The drives of a force-feedback glove sit on a pad on the back of the hand. This band goes round the palm and holds the pad down.

Datum: x toward the thumb, y toward the wrist, z up from the pad's top.

- The pad's underside is at z = -4. The band is sewn to it at x = -28 and x = 26.5, with its front edge near y = -33.
- First wearer's palm: 98 mm wide and 43 mm thick, 245 mm round. Other palms go down to 190 mm.
- A patch of hook tape, 20 × 42 × 1 mm, is sewn inside the outer end and closes the band under the palm.
- In a fault the pad is pulled toward the fingers with up to 103 N, shared with a separate wrist strap.
- Skin contact, some sweat. Needed: 1 a year.

Hook tape closes at any length only if the band itself is the loop side, so I choose a loop-pile knit, 1 mm thick. It also gives with the palm and lets the skin breathe.

The band is about 278 mm long. On the first wearer its ends lap 28 mm, which covers the 20 mm patch. On a 190 mm palm the lap grows to about 83 mm and still grips anywhere. The outer end turns on a 1 mm larger radius, which leaves room for the patch between the layers.

A width of 46 mm takes the 42 mm patch with 2 mm to spare at each side. The edges slant by 15°, so the band lies about 12 mm further forward under the palm than on the back of the hand. Cut flat, that makes a wavy outline, which a laser follows as easily as a straight one.

The part in FreeCAD (millimetres):

```python
"""Palm cuff."""

from math import radians, tan
import FreeCAD as App
import Part
from FreeCAD import Vector

PAD_RIGHT = 60
PLY = 1.5
CORE_T = 1
PAD_UNDER = -2 * PLY - CORE_T
CUFF_T, CUFF_R, CUFF_LEFT, CUFF_RIGHT = 1, 22, -28, 26.5
CUFF_FRONT = -33
CUFF_W = 46
CUFF_SLANT = 15
CUFF_INNER_END, CUFF_OUTER_END = 25, -3  # its ends lap under the palm, and hook tape holds them drawn tight on hands of 170 to 250 mm
HOOK_TAPE = (20, 42, 1)
CUFF_R_LAP = CUFF_R + (CUFF_T + HOOK_TAPE[2]) / 2
CUFF_Z = PAD_UNDER - CUFF_T / 2 - CUFF_R


def cuff_line(offset):
    """The edges of the cuff's centre line in the xz plane, moved outward by the offset."""
    r, r_lap = CUFF_R + offset, CUFF_R_LAP + offset
    lap_z = CUFF_Z + CUFF_R - CUFF_R_LAP
    inner_end = Vector(CUFF_INNER_END, 0, CUFF_Z - r)
    left_low = Vector(CUFF_LEFT, 0, CUFF_Z - r)
    left_mid = Vector(CUFF_LEFT - r, 0, CUFF_Z)
    left_top = Vector(CUFF_LEFT, 0, CUFF_Z + r)
    right_top = Vector(CUFF_RIGHT, 0, CUFF_Z + r)
    right_mid = Vector(CUFF_RIGHT + r_lap, 0, lap_z)
    right_low = Vector(CUFF_RIGHT, 0, lap_z - r_lap)
    outer_end = Vector(CUFF_OUTER_END, 0, lap_z - r_lap)
    return [
        Part.LineSegment(inner_end, left_low).toShape(),
        Part.Arc(left_low, left_mid, left_top).toShape(),
        Part.LineSegment(left_top, right_top).toShape(),
        Part.Arc(right_top, right_mid, right_low).toShape(),
        Part.LineSegment(right_low, outer_end).toShape(),
    ]


def strip(thickness):
    """The side view of a strip of that thickness along the cuff line."""
    half = thickness / 2
    outer, inner = cuff_line(half), cuff_line(-half)
    start = Part.makeLine(inner[0].valueAt(inner[0].FirstParameter), outer[0].valueAt(outer[0].FirstParameter))
    end = Part.makeLine(outer[-1].valueAt(outer[-1].LastParameter), inner[-1].valueAt(inner[-1].LastParameter))
    return Part.Face(Part.Wire(outer + [end] + inner[::-1] + [start]))


def cuff_front(z):
    """The cuff reaches further forward under the palm than on the back of the hand."""
    return CUFF_FRONT + (z - PAD_UNDER) * tan(radians(CUFF_SLANT))


cuff = strip(CUFF_T).translated(Vector(0, -2 * CUFF_W, 0)).extrude(Vector(0, 4 * CUFF_W, 0))

low = PAD_UNDER - 3 * CUFF_R
x = -(PAD_RIGHT + CUFF_R)
side = Part.Face(Part.makePolygon([
    Vector(x, cuff_front(0), 0),
    Vector(x, cuff_front(low), low),
    Vector(x, cuff_front(low) + CUFF_W, low),
    Vector(x, cuff_front(0) + CUFF_W, 0),
    Vector(x, cuff_front(0), 0),
]))
cuff = cuff.common(side.extrude(Vector(2 * (PAD_RIGHT + CUFF_R), 0, 0)))

result = cuff
Part.show(result)
```
